When a 230 V circuit breaker opens on a fault of up to 4,500 A, an arc runs from its contacts down two copper runners. A stack of ten equal plates between the runners has to draw it in, split it and cool it. Design the plate.

- The runners' facing sides are 24.1 mm apart.
- Two fibre cheeks, 0.8 mm thick, hold the stack. Their inner faces are 13.2 mm apart.
- Each cheek is 13.5 mm high and has ten slots at 2.3 mm pitch. A slot is 4 mm high and 0.8 mm wide, at mid-height.
- Plates must stay in the cheeks without glue while the stack is handled.
- The arc arrives at the upper edge. Gas leaves at the lower edge, between the plates.
- Count on about 25 V for each short arc. Together they must exceed the supply's 230 V rms.
- Ten per breaker, 20,000,000 a year.

Steel is the choice because the arc's own magnetic field pulls it toward iron; copper would cool it but not attract it. The plate is blanked flat from DC01 in one thickness, tumbled and nickel plated against rust.

- **Number of arcs:** ten plates and two runners make eleven gaps, and 11 x 25 = 275 V. That exceeds 230 V rms but not its 325 V peak, so breaking is to be tested.
- **Thickness:** 0.8 mm fills the cheek's slot and leaves 2.3 - 0.8 = 1.5 mm between plates for arc and gas.
- **Notch:** a V opens toward the contacts, about 8.2 mm wide at its rounded mouth and about 6.7 mm deep with its rounded root. The arc enters between two steel legs and is drawn on toward the root. The lower half stays solid to take up heat.
- **Tabs:** one on each side, 0.8 mm long, ends flush with the cheek's outer face. At 4.08 mm high they press into the 4 mm slots and hold the stack together.

CAD program (OpenSCAD, mm):

```openscad
// Arc plate. Its notch points toward the contacts.

$fn = 96;

ARC_T = 0.8;
ARC_L = 13.5;
ARC_HALF = 6.6;
ARC_TAB = 4;
FIBRE_T = 0.8;

function unit(v) = v / norm(v);

// The arc of radius r that rounds corner p between its neighbours a and b.
function rounded(a, p, b, r) =
    let (
        u = unit(a - p),
        v = unit(b - p),
        half_angle = acos(u * v) / 2,
        centre = p + unit(u + v) * r / sin(half_angle),
        from = p + u * r / tan(half_angle) - centre,
        start = atan2(from.y, from.x),
        sweep = (cross(u, v) < 0 ? 1 : -1) * (180 - 2 * half_angle),
        steps = ceil($fn * abs(sweep) / 360)
    )
    [for (i = [0 : steps])
        let (angle = start + sweep * i / steps)
        centre + r * [cos(angle), sin(angle)]];

// A flat face through corners [x, y, radius]; radius 0 stays sharp.
module outline(points) {
    n = len(points);
    xy = [for (p = points) [p.x, p.y]];
    polygon([for (i = [0 : n - 1])
        each points[i].z > 0
            ? rounded(xy[(i + n - 1) % n], xy[i], xy[(i + 1) % n], points[i].z)
            : [xy[i]]]);
}

function arc_plate_corners() =
    let (
        top = ARC_L / 2,
        tab = ARC_TAB / 2 + 0.04,
        half = [
            [ARC_HALF, -top, 0.5],
            [ARC_HALF, -tab, 0],
            [ARC_HALF + FIBRE_T, -tab, 0.4],
            [ARC_HALF + FIBRE_T, tab, 0.4],
            [ARC_HALF, tab, 0],
            [ARC_HALF, top, 0.5],
            [3.8, top, 0.5]
        ]
    )
    concat(
        half,
        [[0, -1, 0.8]],
        [for (i = [len(half) - 1 : -1 : 0]) [-half[i].x, half[i].y, half[i].z]]
    );

module plate() {
    linear_extrude(height = ARC_T, center = true)
        outline(arc_plate_corners());
}

plate();
```
